An ion source in high vacuum is heated from its rear end. This part carries the heater and closes the source there. The datum is its front face, which lies on the source body.

- The source body is 28 mm across, with a 14 mm bore and two M2 threads on a radius of 10.5 mm, opposite each other.
- A band heater, 28 mm bore and 7.5 wide, 40 W, clamps round the part.
- A 3 mm electrode rod at up to 250 V passes along the axis. Two ceramic shoulder washers guide it, one from each face, with noses of 5.9 x 3.5 mm.
- M2 screws, 12 mm long, must reach at least 3 mm into the body.
- 350 °C, no outgassing, not magnetic.
- 1,000 needed a year.

I make it a plain thick ring, turned from stainless 316, which stays clean in vacuum at 350 °C and is practically non-magnetic.

It is 28 mm across, like the source body, so the band heater grips it fully. Its length of 8 mm covers the 7.5 mm band. It also leaves 1 mm between the two washers' noses, which together take 7 mm, so both seat on their shoulders. The 12 mm screws then reach 4 mm into the body.

The bore of 6 mm fits the noses and keeps the metal 1.5 mm from the live rod all round. Two 2.4 mm holes on the 10.5 mm radius pass the screws, with 2.3 mm of metal left outside them. The screws pull the faces together, and the heat crosses there, over a ring of about 460 mm².

At about 37 g the block adds little to the warm-up.

The model, in CadQuery:

```python
"""Source heater block. Its rear face lies on z = 0; the front face, the datum, lies on z = 8."""

import cadquery as cq

CLEARANCE = {2: 2.4, 2.5: 2.9, 2.9: 3.2, 3: 3.4, 3.5: 4, 4: 4.5, 6: 6.6}
SOURCE_D = 28

heater = (
    cq.Workplane("XY")
    .circle(SOURCE_D / 2)
    .circle(3)
    .extrude(8)
    .cut(
        cq.Workplane("XY")
        .polarArray(10.5, 45, 360, 2)
        .circle(CLEARANCE[2] / 2)
        .extrude(8)
    )
)

result = heater
```
